Covers a floor robot's right wheel and carries its swinging arm. Datum: floor under the robot's centre; x aft, y right, z up; mm.

- Stands on a rim at z 20: x -44.5 to 62, y 84.4 to 129.6. Pilots for 2.9 screws: (66, 96), (45, 133.5), (-48.5, 118).
- Tyre: axle x 25, z 31; radius 31; y 107 to 125.
- Arm: 3 x 45 pin at x -37, z 25. Raised, its top at x 25, z 49.1, y 90.2 to 92 needs a rest for 12 N.
- Its spring lug and finger, y 90.2 to 104, pass upward. Dropped, the finger's rear face leans back 19 degrees through x -15.3, z 57.4, and must stop there.
- Microswitch holes: x -8.6, y 99.8 and 106.3, z 57.4.
- Spring: pulls 6 N forward at y 91.1, z 64; hook bears at x 54.
- Motor: 24.4 across, from x -19.6, z 41.5, reaching out to y 141; swings 4.4 aft, 6.6 down.
- A cable bundle, four 1.1 mm wires and 2.8 across, passes inboard at z 44.5.
- Limits: z 68, y 77.
- Splashes; 100,000 yearly.

A hood with this many seats is a moulding; ABS, 1.8 mm thick, is stiff enough for these loads.

The roof is flat at z 57.4, which gives the switch its seat. Only outboard of y 102.5 does it rise, as a hump of 35.5 mm radius about the axle. That leaves 2.7 mm over the tyre and stays under the ceiling.

A 2 x 6 mm rib under the roof takes the arm. Its flat end meets the arm's round top in a line 1.8 mm long, so 12 N gives a peak of about 12 MPa, little for ABS. Lug and finger pass through a slot whose rear edge is the drop stop.

The spring hooks round a 4 mm post. 6 N acting 6.6 mm above the roof bends its 4.3 mm root with about 5 MPa, low enough for a lasting load on ABS.

An arch in the outer wall clears the motor by about 0.8 mm or more through its swing. It stays open, so the housing stops splashes but does not seal. Three forks on the inboard wall, with 4.2 mm slots, hold the cable bundle.

The model, in CadQuery:

```python
"""Right wheel housing."""

import math
import cadquery as cq

DRAFT = 1  # degrees, where no other draft is given
FINE_DRAFT = 0.6  # on the housing's walls, the forks and the switch screw's pilot
BODY_R = 160
WALL = 2.4
TOP_Z = 75
DECK_Z = 70.4  # top of the deck whose underside is the ceiling
CEILING_Z = DECK_Z - WALL
BIG = (2.9, 9.5, 5.5, 2.4, 2.3, 3.3, 6)
TINY = (1.7, 10, 3.2, 1.4, 1.3, 2, 3.8)
HOLE, BOSS = 5, 6
PEG_D = 1.9
SWITCH_PITCH = 6.5
SWITCH_PRESSED = 5.25
AXLE_X = 25
WHEEL_R = 31
CASE_Y = 104
CASE_WALL, CASE_DEEP = 1.8, 12
WHEEL_STAGES = ((0.8, 12, 38, 172), (0.6, 12, 48, 192), (0.5, 10, 44, 122))  # from the axle: module, pinion, wheel, direction
SHIFT = 0.4
PIVOT = (-62, -6)
PIVOT_D = 3
DROP = 19
FINGER_X = (-57, -52)
FINGER_TOP = 36
FENDER_X, FENDER_Y, CURB_Z, ROOF_Z, HUMP_R, FENDER_WALL = (-44.5, 62), (84.4, 129.6), 20, 57.4, 35.5, 1.8
FENDER_EARS = ((66, 96), (45, 133.5), (-48.5, 118))
CLEAT_X, CLEAT_SLOT, CLEAT_T, CLEAT_Z = (-28, 4, 36), 4.2, 1.6, (42, 56)  # forks that hold the rear leads against the housings
ANCHOR_X = 52
ANCHOR_Z = CEILING_Z - 0.4
ANCHOR_D = 4


def polar(r, angle, centre=(0, 0)):
    return centre[0] + r * math.cos(math.radians(angle)), centre[1] + r * math.sin(math.radians(angle))


def turned(point, angle, centre=(0, 0)):
    dx, dy = point[0] - centre[0], point[1] - centre[1]
    return polar(math.hypot(dx, dy), math.degrees(math.atan2(dy, dx)) + angle, centre)


def lean(height, draft=DRAFT):
    return abs(height) * math.tan(math.radians(draft))


def train(stages):
    """Centres of a gear train from its output."""
    centres = [(0, 0)]
    for module, pinion, wheel, way in stages:
        centres.append(polar(module * (pinion + wheel) / 2, way, centres[-1]))
    return centres


def tip_r(module, teeth, shift):
    return module * (teeth / 2 + 1 + shift - 0.1 * (shift > 0))


WHEEL_GEARS = train(WHEEL_STAGES)
WHEEL_ROOMS = [tip_r(m, z, -SHIFT) + 0.6 for m, _, z, _ in WHEEL_STAGES]
PIVOT_X, PIVOT_Z = AXLE_X + PIVOT[0], WHEEL_R + PIVOT[1]
SPRING_Y = CASE_Y - CASE_DEEP - CASE_WALL / 2


def finger_x(z):
    """Where the back of the suspension arm's finger stands at height z when the wheel has dropped."""
    drop = math.radians(DROP)
    return PIVOT_X + (FINGER_X[1] - PIVOT[0] + (z - PIVOT_Z) * math.sin(drop)) / math.cos(drop)


DROP_SWITCH = (AXLE_X + turned((FINGER_X[1], FINGER_TOP), -DROP, PIVOT)[0] + SWITCH_PRESSED, 103, ROOF_Z)


def pad(x, y, z0, z1, draft=DRAFT):
    """A block over the ranges x and y at z0, narrowing by the draft up to z1."""
    return (
        cq.Workplane("XY", origin=((x[0] + x[1]) / 2, (y[0] + y[1]) / 2, z0))
        .rect(x[1] - x[0], y[1] - y[0])
        .extrude(z1 - z0, taper=draft)
    )


def turn(profile, place):
    """Revolves a profile of (r, z) points about an upright axis."""
    return (
        cq.Workplane("XZ", origin=(place[0], place[1], 0))
        .polyline(profile)
        .close()
        .revolve(360, (0, 0, 0), (0, 1, 0))
    )


def post(d, root, tip, place, draft=DRAFT, lead=0):
    """A round boss or pin, d across at its tip and wider toward its root; lead chamfers the tip."""
    end = [(d / 2, tip - math.copysign(lead, tip - root)), (d / 2 - lead, tip)] if lead else [(d / 2, tip)]
    return turn([(0, root), (d / 2 + lean(abs(tip - root) - lead, draft), root), *end, (0, tip)], place)


def pilot(screw, mouth, end, place, lead=0.3):
    """A cored screw hole that runs down from its mouth, with a lead-in."""
    r = screw[4] / 2 - lean(end - mouth, FINE_DRAFT)
    top = r + lean(abs(end - mouth) - lead, FINE_DRAFT)
    return turn([(0, mouth), (top + lead, mouth), (top, mouth - lead), (r, end), (0, end)], place)


def fender_form(inset):
    """The housing's outer form, or with an inset the room inside it."""
    hump_y = CASE_Y - 1.5
    plan = (
        cq.Sketch()
        .rect(FENDER_X[1] - FENDER_X[0] - 2 * inset, FENDER_Y[1] - FENDER_Y[0] - 2 * inset)
        .vertices()
        .fillet(4 - inset)
    )
    walls = (
        cq.Workplane("XY", origin=(sum(FENDER_X) / 2, sum(FENDER_Y) / 2, CURB_Z))
        .placeSketch(plan)
        .extrude(TOP_Z - CURB_Z, taper=FINE_DRAFT)
    )
    return (
        cq.Workplane("XZ", origin=(AXLE_X, 0, WHEEL_R))
        .circle(HUMP_R - inset)
        .extrude(-BODY_R)
        .intersect(pad(FENDER_X, (hump_y + inset, BODY_R), ROOF_Z - 4, TOP_Z))
        .union(pad((-BODY_R, BODY_R), (-BODY_R, BODY_R), CURB_Z, ROOF_Z - inset, 0))
        .intersect(walls)
    )


def make_right_wheel_housing():
    under = ROOF_Z - FENDER_WALL
    # The inboard switch hole takes a screw, the outboard one a peg.
    screw, peg = [(DROP_SWITCH[0], DROP_SWITCH[1] + k * SWITCH_PITCH / 2) for k in (-1, 1)]

    housing = fender_form(0)
    for ear, way in zip(FENDER_EARS, (180, 270, 0)):
        housing = housing.union(
            cq.Workplane("XY", origin=(*polar(2, way, ear), CURB_Z)).slot2D(4 + 7.4, 7.4, way).extrude(2)
        )
    for x in CLEAT_X:
        y, root, tip = FENDER_Y[0], CLEAT_T / 2 + 0.2, CLEAT_T / 2 - 0.05
        housing = housing.union(
            pad((x - root, x + root), (y - CLEAT_SLOT - CLEAT_T, y + 1.2), CURB_Z, CLEAT_Z[0], FINE_DRAFT)
        ).union(
            pad((x - tip, x + tip), (y + 0.25 - CLEAT_SLOT - CLEAT_T, y + 0.3 - CLEAT_SLOT), *CLEAT_Z, FINE_DRAFT)
        )
    housing = housing.cut(fender_form(FENDER_WALL))

    # carries the robot's weight
    rib_top, rib_end = under + 0.5, WHEEL_R + WHEEL_ROOMS[0] + CASE_WALL
    slope = lean(rib_top - rib_end)
    rib = (
        cq.Workplane("XY", origin=(AXLE_X, SPRING_Y, rib_top))
        .rect(2, 6)
        .workplane(offset=rib_end - rib_top)
        .rect(2 - 2 * slope, 6 - 2 * slope)
        .loft(ruled=True)
    )
    housing = (
        housing.union(rib)
        .cut(pad((PIVOT_X - 3.6, finger_x(ROOF_Z)), (SPRING_Y - 1.6, CASE_Y + 0.6), under, ROOF_Z, 0))
        .union(post(ANCHOR_D, ROOF_Z - 1, ANCHOR_Z, (ANCHOR_X, SPRING_Y), lead=0.4))
        .union(post(PEG_D, ROOF_Z - 1, ROOF_Z + 3, peg, 0, lead=0.3))
        .union(post(TINY[BOSS], under + 1, ROOF_Z - 4.5, screw))
        .cut(pilot(TINY, ROOF_Z, ROOF_Z - 4.5, screw))
    )

    # The arch in the housing's outer wall, in which the motor swings.
    x, z = AXLE_X + WHEEL_GEARS[3][0], WHEEL_R + WHEEL_GEARS[3][1]
    notch = pad((x - 13.4, x + 18.4), (FENDER_Y[1] - 4, FENDER_Y[1] + 1.5), CURB_Z - 1, z + 13)
    pivot_hole = cq.Workplane("XZ", origin=(PIVOT_X, 0, PIVOT_Z)).circle((PIVOT_D - 0.05) / 2).extrude(-BODY_R)
    ear_holes = cq.Workplane("XY", origin=(0, 0, CURB_Z)).pushPoints(FENDER_EARS).circle(BIG[HOLE] / 2).extrude(2)
    return housing.cut(notch).cut(pivot_hole).cut(ear_holes)


result = make_right_wheel_housing()
```
